Each of two stirrer motors drives its paddle through a pair of magnets, so its shaft has to stay at the right height. The motor is a 7 g box, 20 mm long, 12 mm wide and 10 mm high, and turns at 6,000 rpm.

Heights are from the flat top of the aluminium heat sink. The motor belongs against a ceiling at 13.6 mm, which puts its underside at 3.6 mm. The ceiling is part of a frame that is lowered over the motor last. The frame's pocket is 20.8 x 12.6 mm and its walls come down to 2 mm above the sink.

Design what goes between sink and motor: it must keep the motor up against the ceiling without rattling, and stay put while the motor is laid on it. Yearly need: 2,000.

A hard spacer would have to match the 3.6 mm gap exactly: too thin and the motor rattles, too thick and it holds the frame up. Foam takes up the difference. I make the pad 5 mm thick, so the closed frame squeezes it by 1.4 mm, or 28%, and it keeps pushing the motor against the ceiling.

It measures 16 x 10 mm. That supports most of the motor's length, yet leaves 1.3 mm to the pocket's wall on each side, so the squeezed foam can bulge without being caught under the frame.

Self-adhesive sheet, cut on a steel-rule die, suits 2,000 a year. The adhesive holds the pad on the sink until motor and frame are in place. The corners have a 1 mm radius.

The part in CadQuery (millimetres):

```python
"""Motor pad."""

import cadquery as cq

MOTOR_L = 20
MOTOR_W = 12

result = (
    cq.Workplane("XY")
    .box(MOTOR_L - 4, MOTOR_W - 2, 5, centered=(True, True, False))
    .edges("|Z")
    .fillet(1)
)
```
